Inside a robot's elbow, cables pass close behind a running toothed belt and must never touch it. The guard between them stands on two M5 posts, 48 mm from the main axis toward the motor and 38 either side. On the main axis turns a pulley that measures 26.6 mm in radius over its belt; the motor's pulley, 21.5 in radius, is 89.8 mm away. The nearest spinning screw heads end 2.5 mm in front of the posts' tops. A plastic cable tube, 18.5 mm across, comes through on the main axis and turns ±190°; its end is loose and must be kept from those heads, which spin 0.75 mm outside it. Yearly quantity: 300.

There is hardly any load, only cables leaning on it, so a flat sheet will do: 1.52 mm aluminium 5052, laser cut and tumbled so that no edge can nick a cable.

The outline is a long round-ended plate, 30 mm in radius about each pulley's axis. That covers the larger pulley with its belt by a good 3 mm all round. A crosspiece 18 mm wide reaches out to the two posts, which have to stand outside the belt.

The hole on the main axis has a second job. It is 18.9 mm, so the tube has 0.2 mm of play and turns freely, yet can't wander the 0.75 mm to the screw heads.

The model, in FreeCAD:

```python
"""Belt guard. Parts the J4 belt from the wrist's cables."""

import FreeCAD as App
import Part
from FreeCAD import Vector

CLEAR = {3: 3.4, 4: 4.5, 5: 5.5, 6: 6.6, 8: 9, 10: 11, 14: 15.5}
GUARD_R = 30
GUARD_T = 1.52
GUARD_POSTS = ((48, -38), (48, 38))
GUARD_PLAY = 0.2                    # round the liner, whose free end it holds clear of the pulley's screws
LINER_OD = 18.5
J4_CENTRES = 89.8                   # where its belt is taut


def slab(x0, x1, y0, y1, r, thickness):
    box = Part.makeBox(x1 - x0, y1 - y0, thickness, Vector(x0, y0, 0))
    corners = [e for e in box.Edges if abs(e.CenterOfMass.z - thickness / 2) < 1e-6]
    return box.makeFillet(r, corners)


def stadium(x0, x1, r, thickness):
    wire = Part.Wire([
        Part.LineSegment(Vector(x0, -r, 0), Vector(x1, -r, 0)).toShape(),
        Part.Arc(Vector(x1, -r, 0), Vector(x1 + r, 0, 0), Vector(x1, r, 0)).toShape(),
        Part.LineSegment(Vector(x1, r, 0), Vector(x0, r, 0)).toShape(),
        Part.Arc(Vector(x0, r, 0), Vector(x0 - r, 0, 0), Vector(x0, -r, 0)).toShape(),
    ])
    return Part.Face(wire).extrude(Vector(0, 0, thickness))


def guard(thickness):
    (x, y0), (_, y1) = GUARD_POSTS
    body = stadium(0, J4_CENTRES, GUARD_R, thickness)
    body = body.fuse(slab(x - 9, x + 9, y0 - 8, y1 + 8, 6, thickness)).removeSplitter()
    body = body.cut(Part.makeCylinder(LINER_OD / 2 + GUARD_PLAY, thickness))
    for px, py in GUARD_POSTS:
        body = body.cut(Part.makeCylinder(CLEAR[5] / 2, thickness, Vector(px, py, 0)))
    return body


result = guard(GUARD_T)
Part.show(result)
```
